- A user turns this by hand to set the temperature limit on an incubator's control panel: 270° of travel against 40 N mm.
- It sits on a thermostat spindle, 6 mm in diameter, whose end is 13.5 mm above the panel face.
- The spindle has a flat 0.5 mm deep over its last 7 mm. The flat faces directly away from the direction that the user must read.
- Round the spindle, a hexagon nut 18.5 mm across corners stands 4.6 mm above the face, and a 10 mm threaded bush stands 5.1 mm. Both should be hidden.
- Scale marks begin 17.7 mm from the axis and must stay visible.
- Wiped with mild soap. 400 a year.

At 400 a year a mould doesn't pay, so the knob is turned from acetal rod, which shrugs off soap and cuts cleanly.

A diameter of 30 mm leaves 2.7 mm before the scale marks, and needs only 40 / 15 = 2.7 N at the rim. The height is 18 mm. The top is a shallow dome with its edge rounded to 2 mm for the fingers.

The knob is set 1 mm off the panel so that it doesn't rub. A recess 21 mm wide and 5 mm deep then swallows nut and bush, with 0.9 mm over the bush. Above it the 6.1 mm bore holds the spindle over 7.5 mm and ends 0.5 mm beyond its tip.

An M4 set screw enters 9 mm up, which is the middle of the flat. The pointer is a groove 1.5 mm wide, milled into the dome on the opposite side, so the flat lines it up.

The part in CadQuery (millimetres):

```python
"""Knob. z = 0 is its underside, 1 mm above the panel face."""

import cadquery as cq

KNOB_D = 30
KNOB_H = 18
KNOB_SKIRT = (21, 5)
KNOB_BORE_D = 6.1
KNOB_BORE_H = 13
KNOB_SCREW_Z = 9
POINTER = (1.5, 6, 16)
KNOB_DOME, KNOB_EDGE = 3, 2

r = KNOB_D / 2
dome_r = (r**2 + KNOB_DOME**2) / (2 * KNOB_DOME)

dome = cq.Workplane("XY", origin=(0, 0, KNOB_H - dome_r)).sphere(dome_r)
skirt = cq.Workplane("XY").circle(KNOB_SKIRT[0] / 2).extrude(KNOB_SKIRT[1])
bore = cq.Workplane("XY").circle(KNOB_BORE_D / 2).extrude(KNOB_BORE_H)
screw = cq.Workplane("YZ", origin=(-r, 0, KNOB_SCREW_Z)).circle(4 / 2).extrude(r)
pointer = (
    cq.Workplane("XY", origin=(r, 0, POINTER[2]))
    .slot2D(2 * (r - POINTER[1]) + POINTER[0], POINTER[0])
    .extrude(KNOB_DOME)
)

knob = (
    cq.Workplane("XY")
    .circle(r)
    .extrude(KNOB_H)
    .intersect(dome)
    .edges(cq.selectors.NearestToPointSelector((0, 0, KNOB_H - KNOB_DOME)))
    .fillet(KNOB_EDGE)
    .cut(skirt)
    .cut(bore)
    .cut(screw)
    .cut(pointer)
)

result = knob
```
